The upper arm of a fighting robot has a front and a rear plate, which would lean over like a parallelogram when the fist is pushed forward or back. A wall on each side has to tie them together.

Datum: the shoulder roll axis at the arm's middle; x outward, y back, z up, in mm.
- The plates' insides lie at y ±35 down to z -35, slant in at 45° to y ±16.25 at z -53.75, then run straight down. They are 32 wide.
- M2.5 screws come through them from outside at x 12.3: at y ±31.1, z -38.9, square to the slant, and at y ±16.25, z -66. No spanner gets inside.
- Between the shoulder servos, a 5 thick web reaches down to z -36.2 and out to x 22.7.
- A servo lead enters at z -63, through a grommet for an 18 hole.
- The elbow servo fills the depth between the plates' straight parts. Its case is turned 45°: the top corner is at x -1.8, z -66.1, and from there its faces fall at 45° to both sides, inward as far as x -24.4.
- Load: 7.5 N at the fist, 300 below the axis.
- Eight a year.

What stops a parallelogram is a web in shear, and thin sheet does that well. The side is 1.5 mm 5052 aluminium, laser-cut and bent, standing just outside the plates' edges with its outer face at x 18.5.

Four flanges turn inward behind the plates: two follow the 45° slant, two the straight part. Since no spanner gets inside, each holds a self-clinching M2.5 nut. Such a nut needs 4.8 mm to every edge, which makes the flanges 9.6 mm wide and 11 mm high. Their holes are drilled in a jig after bending, so errors of the bends don't move them.

The upper edge dips to z -37.5 in the middle and passes the servos' web by 1.3 mm. The lower edge, at z -80, and the lower flanges pass the elbow servo's case by 0.9 and 0.7 mm on the arm's inner side, where it comes closest. An 18 mm hole takes the grommet. It is in every piece, so that one blank does for both sides of both arms.

CAD program (FreeCAD, mm):

```python
"""Arm side. Drawn on the +x side; its four flanges stand behind the arm plates."""

import math

import FreeCAD as App
import Part
from FreeCAD import Vector

SERVO_H = 32.5
SHEET, BEND_R = 1.5, 1.5  # bent aluminium
TWIN_T = 2.5  # each of the two plates between the shoulder roll servos
TWIN_FACE = TWIN_T + SERVO_H  # from the middle of the arm to each servo's face
ARM_KNEE = -35  # the arm plates turn inward here, at 45 degrees
STAY_X = 12.3
STAY_SLOPE = 5.5
STAY_Z = -66
CLINCH_HOLE, CLINCH_EDGE = 4.2, 4.8  # M2.5 self-clinching nut: its hole, and the least distance to an edge
SIDE_X = 18.5  # outside of the side plates
SIDE_FLANGE = SIDE_X - STAY_X + CLINCH_EDGE  # height of their flanges
SIDE_SLOPE, SIDE_LOWER = (STAY_SLOPE - CLINCH_EDGE, STAY_SLOPE + CLINCH_EDGE), (STAY_Z + CLINCH_EDGE, STAY_Z - CLINCH_EDGE)  # where the flanges start and end
SIDE_END, SIDE_DIP, SIDE_HOLE = -80, -37.5, (-63, 18)


def sin(angle):
    return math.sin(math.radians(angle))


def cos(angle):
    return math.cos(math.radians(angle))


def outline(points, origin, x_dir, y_dir):
    """A face through corners (x, y) or (x, y, radius)."""
    corners = [origin + x_dir * p[0] + y_dir * p[1] for p in points]
    runs = []
    for i, (p, corner) in enumerate(zip(points, corners)):
        if len(p) > 2:
            radius = p[2]
            back = (corners[i - 1] - corner).normalize()
            ahead = (corners[(i + 1) % len(corners)] - corner).normalize()
            half = back.getAngle(ahead) / 2
            reach = radius / math.tan(half)
            middle = corner + (back + ahead).normalize() * (radius / math.sin(half) - radius)
            runs.append([corner + back * reach, middle, corner + ahead * reach])
        else:
            runs.append([corner])
    edges = []
    for run, following in zip(runs, runs[1:] + runs[:1]):
        if len(run) == 3:
            edges.append(Part.Arc(*run).toShape())
        edges.append(Part.LineSegment(run[-1], following[0]).toShape())
    return Part.Face(Part.Wire(edges))


def both_sides(half):
    """The corners of a right half, bottom to top, followed by their mirror images."""
    return [*half, *[(-p[0], *p[1:]) for p in reversed(half) if p[0]]]


def flange(start, end, height):
    """A right-angled sheet flange, standing towards -x. The bend runs from start to end,
    which lie where it starts on the inside of the sheet."""
    up = Vector(-1, 0, 0)
    out = up.cross((end - start).normalize())
    section = outline([(-0.3, -SHEET), (BEND_R + SHEET, -SHEET, BEND_R + SHEET), (BEND_R + SHEET, height - SHEET), (BEND_R, height - SHEET), (BEND_R, 0, BEND_R), (-0.3, 0)], start, out, up)
    return section.extrude(end - start)


def side_bends():
    """Upper and lower end of the side plate's two rear bends on its web, as (y, z)."""
    back = BEND_R + SHEET
    slope = [(TWIN_FACE - (u + back) * cos(45), ARM_KNEE - (u - back) * sin(45)) for u in SIDE_SLOPE]
    return [slope, [(SERVO_H / 2 - back, z) for z in SIDE_LOWER]]


def side_web():
    (top, _), ((y, _), _) = side_bends()
    corner = (y, top[1] - (top[0] - y))
    points = both_sides([(y, SIDE_END, 3), corner, top, (top[0] - 1.5, top[1] + 1.5), (top[0] - 8, top[1] + 1.5, 3), (top[0] - 14, SIDE_DIP, 3)])
    web = outline(points, Vector(SIDE_X - SHEET, 0, 0), Vector(0, 1, 0), Vector(0, 0, 1)).extrude(Vector(SHEET, 0, 0))
    return web.cut(Part.makeCylinder(SIDE_HOLE[1] / 2, 3 * SHEET, Vector(SIDE_X - 2 * SHEET, 0, SIDE_HOLE[0]), Vector(1, 0, 0)))


def side_nuts():
    """Mouth and outward direction of the holes for the side plate's four self-clinching nuts."""
    nuts = []
    for way in (1, -1):
        nuts.append((Vector(STAY_X, way * (TWIN_FACE - STAY_SLOPE * cos(45)), ARM_KNEE - STAY_SLOPE * sin(45)), Vector(0, way * sin(45), -cos(45))))
        nuts.append((Vector(STAY_X, way * SERVO_H / 2, STAY_Z), Vector(0, way, 0)))
    return nuts


flanges = []
for way in (1, -1):
    for bend in side_bends():
        start, end = (Vector(SIDE_X - SHEET, way * y, z) for y, z in bend[::-way])
        flanges.append(flange(start, end, SIDE_FLANGE))
side = side_web().multiFuse(flanges)

for at, outward in side_nuts():
    side = side.cut(Part.makeCylinder(CLINCH_HOLE / 2, 3 * SHEET, at + outward * SHEET, outward * -1))

result = side.removeSplitter()
Part.show(result)
```
